The front caster of a robot vacuum swivels on an upright stem. Heights are in millimetres from the thrust face under the chassis, where the caster's shell bears.

- Chassis hole: 5.2 in diameter, from 0 up to 10.5, in ABS. The stem turns in it.
- Caster shell, in acetal: a blind bore of 4.94 from -8.5 to -3, wider above and narrowed to 4.5 below. The stem must not turn or pull out here.
- A DIN 6799 clip, size 4, 0.7 thick, rests on the chassis at 10.5 and keeps the caster in when the robot is lifted.
- A circuit board lies 22.5 above the thrust face.
- The robot's weight goes through the thrust face. Striking a sill puts 29 N sideways at -21.5.
- Wet grit below.
- 300,000 a year.

The stem hardly feels the robot's weight. What sizes it is the sill: 29 N at 21.5 mm below the chassis is 620 N mm. On a 5 mm round section that makes about 51 MPa, which soft steel takes with a wide margin. So it is headed from C10C wire and zinc plated.

It is 21.8 mm long. The lower end is pressed into the blind bore down to -8.5, with 0.06 mm of interference and a rolled knurl that keeps it from turning. The press needs a height stop, for the ledge at that depth is only 0.2 mm wide and the stem's bevel meets just its edge. Acetal's grip on a smooth pin slackens with time, so the 0.06 mm alone could let the stem turn. The knurl is straight and runs from -8 to -3.5. It measures 5.15 mm over the crests, which bite 0.1 mm into the bore all round, and the 0.5 mm of bore above them springs back behind their ends, against pulling out. Its 30 grooves go down to 4.75 mm, below the bore, and give the displaced acetal room. The sill bends the stem there with 29 N at 18 mm, or 522 N mm, which makes about 50 MPa: no more than at the thrust face. Above the knurl, the plain 5 mm runs on through the chassis hole with 0.2 mm of play, so no step is needed.

The clip's groove is 4 mm in diameter and 0.75 mm wide, and starts 0.1 mm above the chassis, so the clip doesn't drag. Nearly 2 mm of stem stands above the groove to back it up. The groove lies beyond the guided length, where the bending has died away. Both ends are bevelled for assembly.

The model, in CadQuery:

```python
"""Caster stem. Heights count from the floor; the thrust face lies at 33.5."""

from math import sqrt
import cadquery as cq

CASTER_BOSS_Z = 44
STEM_D = 5
STEM_Z = 25
KNURL_D, KNURL_Z = 5.15, (25.5, 30)  # over the crests; keeps the stem from turning in the caster's shell

r, groove = STEM_D / 2, CASTER_BOSS_Z + 0.1
low, high = KNURL_Z

stem = (  # grooved for a DIN 6799 clip, size 4
    cq.Workplane("XZ")
    .polyline([
        (0, STEM_Z),
        (r - 0.3, STEM_Z),
        (r, STEM_Z + 0.3),
        (r, low),
        (KNURL_D / 2, low),
        (KNURL_D / 2, high),
        (r, high),
        (r, groove),
        (2, groove),
        (2, groove + 0.75),
        (r, groove + 0.75),
        (r, groove + 2.4),
        (r - 0.3, groove + 2.7),
        (0, groove + 2.7),
    ])
    .close()
    .revolve(360, (0, 0), (0, 1))
)

knurl = (  # the knurl's grooves, 90 degree vees
    cq.Workplane("XY", origin=(0, 0, low))
    .polarArray(KNURL_D / 2, 0, 360, 30)
    .polygon(4, 0.28 * sqrt(2))
    .extrude(high - low)
)

result = stem.cut(knurl)
```
